The flight battery of a small aircraft needs a deck in the pod that also carries the power board. x is measured from the centre line, z from the ground, nose up.

- Pod: two rails at x = ±26, which end at z = 284, each with a tenon 8 x 1.6 mm at z = 230. Bosses for 2.2 mm screws at x = ±26, z = 209.5 and 251.5, and at x = 0, z = 319. Two ribs, 6.4 to 8 mm either side of the centre line, carry another unit; level with the deck's underside they begin at z = 315.6.
- Hatch opening, through which the deck must pass: half widths 48, 44, 34 and 13 mm at z = 236, 272, 301 and 323.
- Battery: 76 mm across, 36 along z, 34 high, 175 g, centred at z = 282. A 25 x 2 mm strap holds it. It should shift about 10 mm either way for balance.
- Board: M3 holes on 56 x 28 mm, centred at z = 230.5, with 4 mm of air below. Keep x = ±19, z = 200 to 243 open for a hatch catch.

Pull-outs reach 4 g. 100 a year.

At 4 g the battery pulls with 0.175 x 9.81 x 4 = 6.9 N. The rails end under the battery, so the nose screw carries the deck's front. Even if half the load goes to that screw, each side of the 3 mm bar ahead of the foremost strap slot takes 1.7 N on a 9 mm lever: 15.5 / (3 x 1.6² / 6) = 12 MPa, against about 45 MPa for PETG. So a 1.6 mm deck is enough. I print it flat in PETG, which is less brittle than PLA at the strap slots and screws.

The strap goes round the battery's 36 mm side, so its two runs are 38 mm apart. Seven slots at a quarter of that, 9.5 mm, give three battery positions: the middle and one step each way. Fences 6 mm high stop the battery sliding sideways, 0.4 mm clear at each end. Over them the deck is 80 mm wide and still passes the hatch.

Four posts, 8 mm across and 4.4 mm high, lift the board and take M3 heat-set inserts. A notch 40 mm wide in the rear edge leaves the catch free. Slots over the rails' tenons locate the deck, and five screws hold it, so it comes out to have its strap threaded.

CAD program (build123d, mm):

```python
"""Battery tray. It is screwed in, and comes out through the hatch to have its strap threaded or moved.

The brief's z is y here. z = 0 lies on the rails, and z points to the battery's side.
"""

from build123d import *

RAIL_X = 26
RAIL_W = 1.6
DECK_THICK = 1.6
TENON_L = 8
TRAY_TENON_Z = 230
TRAY_SCREWS = [(x, z) for x in (RAIL_X, -RAIL_X) for z in (209.5, 251.5)] + [(0, 319)]
BATTERY, BATTERY_Z, STRAP_W, STRAP_T = (76, 34, 36), 282, 25, 2
TRIM_STEP = (BATTERY[2] + STRAP_T) / 4  # the battery can be strapped one slot further forward or back
POST, POST_D, POST_FLOOR = 4.4, 8, 0.8  # under the power board
BOARD_Z = 230.5
BOARD_PITCH = (56, 28)
FOOT_END = (Align.CENTER, Align.CENTER, Align.MIN)


def pattern(wide, long):
    return [(x * wide / 2, y * long / 2) for x in (1, -1) for y in (1, -1)]


def board_holes():
    return pattern(*BOARD_PITCH)


def tenon_slots(z):
    with BuildSketch() as slots, Locations((RAIL_X, z), (-RAIL_X, z)):
        Rectangle(RAIL_W + 0.3, TENON_L + 0.2)
    return slots.sketch


fence_x, front, nose = BATTERY[0] / 2 + 0.4, BATTERY_Z + 3 * TRIM_STEP + 4.5, TRAY_SCREWS[-1][1] + 3.5
half = [(33, 207), (33, BATTERY_Z - 26), (fence_x + 1.6, BATTERY_Z - 19), (fence_x + 1.6, BATTERY_Z - 1), (19, front), (4.5, front), (4.5, nose)]
with BuildPart() as tray:
    with BuildSketch() as outline:
        Polygon(*half, *[(-x, z) for x, z in half[::-1]], align=None)
        fillet(outline.vertices(), 2)
        with Locations((0, BATTERY_Z)), GridLocations(0, TRIM_STEP, 1, 7):
            RectangleRounded(STRAP_W + 2, STRAP_T + 1, 1, mode=Mode.SUBTRACT)
        with Locations((0, BOARD_Z - 9)):  # open toward the latch's catch
            RectangleRounded(40, 46, 4, mode=Mode.SUBTRACT)
        with Locations(TRAY_SCREWS):
            Circle(1.25, mode=Mode.SUBTRACT)
        add(tenon_slots(TRAY_TENON_Z), mode=Mode.SUBTRACT)
    extrude(amount=DECK_THICK)
    with Locations([(hand * (fence_x + 0.8), BATTERY_Z - 10) for hand in (1, -1)]):
        Box(1.6, 16, DECK_THICK + 6, align=FOOT_END)
    with Locations([(x, BOARD_Z + y) for x, y in board_holes()]):
        Cylinder(POST_D / 2, DECK_THICK + POST, align=FOOT_END)
        with Locations((0, 0, POST_FLOOR)):
            Cylinder(2, 10, align=FOOT_END, mode=Mode.SUBTRACT)  # M3 heat-set insert

result = tray.part
```
